Six stepper motors have to reach one 25-way plug in the foot of a robot arm. Design the circuit board that joins them; 50 a year.

Datum: the board's centre, y toward the plug's open side.
- The plug is a right-angle D-sub for board mounting, 53.1 mm wide. Its fixing holes are 47.1 mm apart and lie 9.12 mm behind the board's edge. Its body reaches 12.3 mm back from that edge.
- Each motor has a keyed four-pole socket at 2.5 mm pitch, 12.4 x 5.75 mm, rated 3 A. Phases carry up to 1.8 A. One more pole is the cable shield.
- The board rides on a tray with M3 screws and enters through a hatch 66 mm long in x. In y it may reach from -20 to 20.
- Plugs are pushed on by hand from above.

The room is dry, and nothing moves.

Twenty-four wires and a shield cross over between one plug and six sockets, which a two-layer FR4 board does without hand wiring. The shield is poured on both layers.

The board is 64 x 39 x 1.6 mm, leaving 1 mm at each end of the hatch. The D-sub takes the +y edge: 25 holes of 1.0 mm in two rows, and two 3.2 mm holes at x ±23.55, which also screw the board to the tray, so pulling the lead doesn't load the solder.

The sockets stand in two rows of three behind it, at y -1 and -13. Columns 16 mm apart leave 3.6 mm between housings; the rows leave 6.2 mm, room to grip a plug. Their pins get 0.95 mm holes. Two more 3.2 mm holes at x ±28, y -15.5 hold the rear corners, outside the sockets, against the push of plugging in.

The model, in CadQuery:

```python
"""Junction board."""

import cadquery as cq

BOARD_L, BOARD_W, BOARD_T, BOARD_R = 64, 39, 1.6, 2
DSUB_HOLES = 47.1
DSUB_SETBACK = 9.12
DSUB_PITCH, DSUB_ROWS, DSUB_DRILL = 2.77, 2.84, 1
SOCKET_PITCH = 2.5
SOCKET_DRILL = 0.95
SOCKETS = {"base": (-16, -1), "shoulder": (0, -1), "elbow": (16, -1), "roll": (-16, -13), "pitch": (0, -13), "tool": (16, -13)}
BOARD_HOLES = [(s * 28, -15.5) for s in (-1, 1)]
DSUB_SCREWS = [(s * DSUB_HOLES / 2, BOARD_W / 2 - DSUB_SETBACK) for s in (-1, 1)]

DSUB_PINS = [((6 - k) * DSUB_PITCH, DSUB_SCREWS[0][1] - DSUB_ROWS / 2) for k in range(13)] + [((5.5 - k) * DSUB_PITCH, DSUB_SCREWS[0][1] + DSUB_ROWS / 2) for k in range(12)]
SOCKET_PINS = {name: [(x + (k - 1.5) * SOCKET_PITCH, y) for k in range(4)] for name, (x, y) in SOCKETS.items()}

board = (
    cq.Workplane("XY")
    .rect(BOARD_L, BOARD_W)
    .extrude(BOARD_T)
    .edges("|Z")
    .fillet(BOARD_R)
    .faces(">Z")
    .workplane(origin=(0, 0, BOARD_T))
    .pushPoints(BOARD_HOLES + DSUB_SCREWS)
    .hole(3.2)
    .faces(">Z")
    .workplane(origin=(0, 0, BOARD_T))
    .pushPoints(DSUB_PINS)
    .hole(DSUB_DRILL)
    .faces(">Z")
    .workplane(origin=(0, 0, BOARD_T))
    .pushPoints(sum(SOCKET_PINS.values(), []))
    .hole(SOCKET_DRILL)
)

result = board
```
